This is the front upright in the upper half of a boat's sunshade frame, between the folding joint and the roof clamp. From the centre of its lower end, where the axis leans 3° aft, the upper end lies 159 mm aft and 960 mm up and leans 15° aft. Solid aluminium ends of 42 mm diameter are welded into both, with 20 mm spigots turned to suit. Two 42 mm rungs join from behind, with their axes meeting the upright's at 95 mm aft, 707 mm up and at 120 mm aft, 814 mm up. Hauling on the frame fore and aft bends the upright with up to 275 Nm at the lower rung. Spray gets in; 1000 are made a year.

The end fittings set the outside at 42 mm, which leaves the wall to choose. A 3 mm wall has a section modulus of 3350 mm³, so 275 Nm gives 82 MPa at the rung weld, below the 105 MPa at which welded 6061 yields. The tube is 6061-T6, like the pieces welded to it.

One sweep of 12° on a 4100 mm radius takes the axis from 3° to 15°. So large a radius is rolled to a template. Straights of 25 mm below and 92 mm above the arc leave both spigots a straight bore.

The spigots close the ends, so two 6 mm holes open the tube on its aft side, each centred 23.5 mm from an end. Their edges clear the spigots by 0.5 mm, and hardly any water is left standing above the lower one. They also let the anodising baths flush through.

CAD program (FreeCAD, mm):

```python
"""Upper front tube. The origin is the centre of its lower end, and x points aft.

z follows the axis at that end, so the tube stands here without the 3° that it leans aft in the boat.
"""

import FreeCAD as App
import Part
from FreeCAD import Vector
from math import cos, radians, sin

TUBE_D = 42
TUBE_WALL = 3
VENT_D = 6  # a hole near each end, so that the anodising baths are flushed out and spray drains
SPIGOT = 20
END_VENT = SPIGOT + 3.5
UPPER_FRONT = [(25, 0, 12, 4100), (92, 0, 0, 0)]

(feed, _, angle, radius), (end_feed, _, _, _) = UPPER_FRONT
bend = radians(angle)


def on_bend(a):
    """The point (x, z) on the bend after turning by that angle; the bend goes toward x."""
    return radius * (1 - cos(a)), feed + radius * sin(a)


def past_bend(distance):
    """The point (x, z) at that distance past the bend."""
    x, z = on_bend(bend)
    return x + distance * sin(bend), z + distance * cos(bend)


def bent_rod(r):
    """A solid rod of that radius along the whole axis of the tube."""
    lower = Part.makeCylinder(r, feed)
    disc = Part.Face(Part.Wire(Part.makeCircle(r, Vector(0, 0, feed))))
    curved = disc.revolve(Vector(radius, 0, feed), Vector(0, 1, 0), angle)
    x, z = on_bend(bend)
    upper = Part.makeCylinder(r, end_feed, Vector(x, 0, z), Vector(sin(bend), 0, cos(bend)))
    return lower.multiFuse([curved, upper])


tube = bent_rod(TUBE_D / 2).cut(bent_rod(TUBE_D / 2 - TUBE_WALL))

# A hole through the wall near each end, on the inside of the bend
vent_x, vent_z = past_bend(end_feed - END_VENT)
vents = [
    (Vector(0, 0, END_VENT), Vector(1, 0, 0)),
    (Vector(vent_x, 0, vent_z), Vector(cos(bend), 0, -sin(bend))),
]
for origin, normal in vents:
    tube = tube.cut(Part.makeCylinder(VENT_D / 2, TUBE_D, origin, normal))

result = tube
Part.show(result)
```
